Until a cable is plugged in, an optical port must be kept free of dust, by something that fingers can pull out and push back. In mm from the ferrule's face, the port has guides 9.8 wide and 5.1 high that begin 5.2 in front and end on a flat wall 0.2 behind it, two sprung hooks with noses 8.5 apart at 8.55 to 8.7 in front, and two 0.7 pins, 4.6 apart, that stand out 2.4 from a 6.4 x 2.5 ferrule. The mouth is 12.9 x 7.9 in a nose that ends 9.9 in front, and a handle's rails 15.2 apart flank the space before it; 200,000 a year are needed.

A soft moulded TPE plug can seal by its own squeeze, so it needs no second piece. The stem is 5.35 high in guides of 5.1, which holds it by friction, and 9.6 wide, which lets it slide.

Its end closes on the flat wall round the ferrule, so dust is stopped right where it matters. A bore of 6.8 x 2.9 keeps the rubber off the pins and the polished face. The stem is necked to 8.34 where the hooks stand, so they rest relaxed while the plug is in.

A cap 14.7 x 9.1 covers the mouth and passes between the rails. The grip in front is 10.2 long, dished by 0.4 on both faces, with dots on top for the finger.

The mould parts at the middle plane, and a slide cores the stem, which also keeps the walls even.

CAD program (CadQuery, mm):

```python
"""Dust plug. The origin is on the port's axis, at the back of the cap."""

import math
import cadquery as cq

PLAY = 0.08
MATE = 10.3
CATCH = 8.3
BARB_GAP = 8.5
GUIDE_H = 5.1
FLANGE_X = (0.2, 1.4)
MT_W = 6.4
MT_H = 2.5
PLUG_X, CAP, GRIP_L, GRIP_W, GRIP_H = -0.2, (2, 14.7, 9.1), 10.2, 9.9, 3.7
GRIP_RIM, GRIP_DISH, DISC_D, DOT_D, DOT_PITCH, DOTS = 1.4, 0.4, 7.5, 0.5, (1.3, 1.1), (4, 8)
STEM_L, STEM_W, STEM_H = MATE + FLANGE_X[0] - PLUG_X, 9.6, GUIDE_H + 0.25  # its end closes on the receptacle round the ferrule
STEM_BORE = (MT_W + 0.4, MT_H + 0.4)

root, end, neck = -CAP[0], -CAP[0] - GRIP_L, MATE - CATCH - PLUG_X
middle, chord = (root - 0.8 + end + GRIP_RIM) / 2, GRIP_L - GRIP_RIM - 0.8
dish_r = chord ** 2 / (8 * GRIP_DISH) + GRIP_DISH / 2
dish_z = GRIP_H / 2 - GRIP_DISH + dish_r

grip = (
    cq.Workplane("XY", origin=(end, 0, 0))
    .box(GRIP_L + 0.2, GRIP_W, GRIP_H, centered=(False, True, True))
    .edges("|X").fillet(0.3)
    .faces("<X").edges().chamfer(0.2)
)

# The grip is dished on both faces, with dots above and a round field below
dishes = (
    cq.Workplane("XZ", origin=(0, (GRIP_W + 1) / 2, 0))
    .pushPoints([(middle, dish_z), (middle, -dish_z)])
    .circle(dish_r)
    .extrude(GRIP_W + 1)
)
dots = [
    (middle - 0.5 + (i - (DOTS[0] - 1) / 2) * DOT_PITCH[0], (j - (DOTS[1] - 1) / 2) * DOT_PITCH[1])
    for i in range(DOTS[0])
    for j in range(DOTS[1])
]
spheres = (
    cq.Workplane("XY")
    .pushPoints([(x, y, dish_z - math.sqrt(dish_r ** 2 - (x - middle) ** 2) - 0.08) for x, y in dots])
    .sphere(DOT_D / 2, combine=False)
)
disc = (
    cq.Workplane("XY", origin=(middle, 0, -GRIP_H / 2 + GRIP_DISH + 0.1))
    .circle(DISC_D / 2)
    .extrude(-1)
)
grip = grip.cut(dishes).union(spheres).cut(disc)

# The cap, and the grip's blend into it
cap = (
    cq.Workplane("XY", origin=(root / 2, 0, 0))
    .rect(CAP[0], CAP[1])
    .extrude(CAP[2] / 2, taper=1)
    .edges("not #Z").fillet(0.5)
    .faces(">Z").edges().fillet(0.3)
    .mirror("XY", union=True)
)
sections = [
    cq.Sketch()
    .rect(GRIP_W + 2 * grow, GRIP_H + 2 * grow)
    .vertices()
    .fillet(0.3 + grow)
    .moved(cq.Location(cq.Vector(0, 0, x)))
    for x, grow in ((root - 0.8, -0.02), (root - 0.25, 0.2), (root + 0.1, 0.8))
]
blend = cq.Workplane("YZ").placeSketch(*sections).loft()

# The stem is tight between the guides, necked for the hooks and hollow for the pins
y, waist = STEM_W / 2, BARB_GAP / 2 - PLAY
half = [(-0.5, y), (0.9, y), (1.5, waist), (neck - 0.2, waist), (neck + 0.45, y), (STEM_L - 1.2, y), (STEM_L, y - 0.7)]
stem = (
    cq.Workplane("XY", origin=(0, 0, -STEM_H / 2))
    .polyline(half + [(px, -py) for px, py in reversed(half)])
    .close()
    .extrude(STEM_H)
    .faces(">X").edges("|Y").chamfer(0.3)
)
bore = (
    cq.Workplane("ZY", origin=(STEM_L, 0, 0))
    .placeSketch(cq.Sketch().rect(STEM_BORE[1], STEM_BORE[0]).vertices().fillet(0.5))
    .extrude(STEM_L, taper=1)
)

result = grip.union(cap).union(blend).union(stem).cut(bore)
```
